We need 40,000 a year of the last gear in a micro servo, which turns the horn and the angle sensor through ±90 degrees. Heights are from the servo's underside. A 7-tooth pinion, module 0.4, 25 degrees, shifted +0.3 module, drives it from an axis 6.0 mm away, between 20.8 and 25.0. Below, another gear ends at 20.9. The sensor's 1.2 mm shaft, with a flat 0.4 mm from its axis, comes up to 23.3. The cover has a 5.08 mm bearing bore from 25.0 to 26.8 in a boss 6.4 mm across. Round the boss, two stop ribs hang from 25.9 down to 25.1, inside a 5.1 mm radius; their faces lie 107 degrees either side of the point opposite the pinion. Horns fit the standard 21-tooth, 4.8 mm spline between 27.2 and 29.7, held by a 2 x 6 mm screw whose head seats at 30.6. Stall torque is 0.15 N m.

Gear, journal, spline and stop are one acetal moulding, so the horn can't slip against the teeth. The wheel has 12 / 0.4 - 7 = 23 teeth and a 3.9 mm face, and at stall they carry 0.15 / 0.0046 = 33 N.

Above it a 5 mm journal runs in the cover with 0.08 mm of play. From below, a flatted bore grips the sensor shaft with 0.02 mm of interference, which drives the sensor and steadies the gear's lower end. The screw's 1.6 mm pilot hole stops 0.6 mm above that bore.

The stop is a lug 24 degrees wide, opposite the mesh at mid travel, on teeth that never meet the pinion. It touches a rib at 107 - 12 = 95 degrees, just past the working range. It overlaps the rib by 1.55 x 0.65 mm, so a stall against the stop presses with about 37 MPa. That is a limit for mistakes, not for daily use.

The model, in CadQuery:

```python
"""Output gear."""

import math
import cadquery as cq

TOWER_TOP = 26.8
ROOF = 0.9
STAGES = [(0.2, 9, 47), (0.25, 9, 39), (0.3, 9, 31), (0.4, 7, 23)]
PRESSURE, BACKLASH = 25, 0.04
SHIFT, PINION_ADDENDUM, TIP_PLAY = 0.3, 0.9, 0.25  # in modules; the shift makes pinion and wheel teeth equally strong
WHEEL_Z = [(16.2, 17), (17.2, 18.4), (18.6, 20.8), (21, 24.9)]
END_PLAY = 0.1
LEAD_IN = 0.3
SHAFT_GRIP = 0.02
SPLINE_D, SPLINE_TEETH, SPLINE_DEPTH, SPLINE_Z, SPLINE_TOP = 4.8, 21, 0.25, 26.9, 29.7  # standard micro servo spline
JOURNAL_D = 5
BEARING_D = 6.4
LUG_ANGLE = 24
LUG_R = 4.85
POT_SHAFT = 1.2
POT_FLAT = 0.4
POT_TOP = 23.3
HORN_SCREW_D = 2
HORN_SCREW_L = 6


def sector(z, inner, outer, middle, angle):
    start, end = middle - angle / 2, middle + angle / 2
    return (
        cq.Workplane("XY", origin=(0, 0, z))
        .moveTo(*polar(inner, start))
        .lineTo(*polar(outer, start))
        .threePointArc(polar(outer, middle), polar(outer, end))
        .lineTo(*polar(inner, end))
        .threePointArc(polar(inner, middle), polar(inner, start))
        .close()
    )


def polar(r, degrees):
    return r * math.cos(math.radians(degrees)), r * math.sin(math.radians(degrees))


def gear_outline(z, module, teeth, shift, addendum, mate_addendum):
    """Involute teeth with fully rounded roots, the first one on +x."""
    alpha = math.radians(PRESSURE)
    pitch_r = module * teeth / 2
    base, root, tip = pitch_r * math.cos(alpha), pitch_r + module * (shift - mate_addendum - TIP_PLAY), pitch_r + module * (shift + addendum)
    thick = module * (math.pi / 2 + 2 * shift * math.tan(alpha)) - BACKLASH / 2
    involute = lambda a: math.tan(a) - a
    half = lambda r: math.degrees(thick / (2 * pitch_r) + involute(alpha) - involute(math.acos(min(base / r, 1))))
    foot = max(base, root + module / 2)
    middle = (foot + tip) / 2
    step = 360 / teeth
    outline = cq.Workplane("XY", origin=(0, 0, z)).moveTo(*polar(foot, -half(foot)))
    for k in range(teeth):
        a = k * step
        outline = (
            outline.threePointArc(polar(middle, a - half(middle)), polar(tip, a - half(tip)))
            .threePointArc(polar(tip, a), polar(tip, a + half(tip)))
            .threePointArc(polar(middle, a + half(middle)), polar(foot, a + half(foot)))
            .threePointArc(polar(root, a + step / 2), polar(foot, a + step - half(foot)))
        )
    return outline.close()


def wheel_outline(z, stage):
    module, _, teeth = STAGES[stage]
    return gear_outline(z, module, teeth, -SHIFT, 1, PINION_ADDENDUM)


def spline_outline(z):
    step, tip = 360 / SPLINE_TEETH, SPLINE_D / 2
    corners = ((tip - SPLINE_DEPTH, -0.4), (tip, -0.1), (tip, 0.1), (tip - SPLINE_DEPTH, 0.4))
    points = [polar(r, (k + part) * step) for k in range(SPLINE_TEETH) for r, part in corners]
    return cq.Workplane("XY", origin=(0, 0, z)).polyline(points).close()


def flatted_shaft(z, d, flat, grip=0.0):
    """A shaft with a flat at that distance from its axis, or the hole that grips it."""
    r, x = (d - grip) / 2, flat - grip / 2
    y = math.sqrt(r**2 - x**2)
    return cq.Workplane("XY", origin=(0, 0, z)).moveTo(x, -y).threePointArc((-r, 0), (x, y)).close()


low, high = WHEEL_Z[3]
gear = wheel_outline(low, 3).extrude(high - low)
journal = cq.Workplane("XY", origin=(0, 0, high)).circle(JOURNAL_D / 2).extrude(SPLINE_Z - high)
lug = sector(low, BEARING_D / 2 + END_PLAY, LUG_R, 180, LUG_ANGLE).extrude(TOWER_TOP - ROOF - 1.5 * END_PLAY - low)  # stop lug, on teeth that never mesh
spline = spline_outline(SPLINE_Z).extrude(SPLINE_TOP - SPLINE_Z)
shaft_hole = flatted_shaft(low, POT_SHAFT, POT_FLAT, SHAFT_GRIP).extrude(POT_TOP + END_PLAY - low)  # drives the potentiometer
lead_in = cq.Solid.makeCone(POT_SHAFT / 2 + LEAD_IN, POT_FLAT - 0.1, 2 * LEAD_IN, pnt=cq.Vector(0, 0, low))  # lead-in
pilot_hole = cq.Workplane("XY", origin=(0, 0, SPLINE_TOP)).circle(0.4 * HORN_SCREW_D).extrude(-(HORN_SCREW_L - 0.3))  # pilot hole of the horn screw

result = gear.union(journal).union(lug).union(spline).cut(shaft_hole).cut(lead_in).cut(pilot_hole)
```
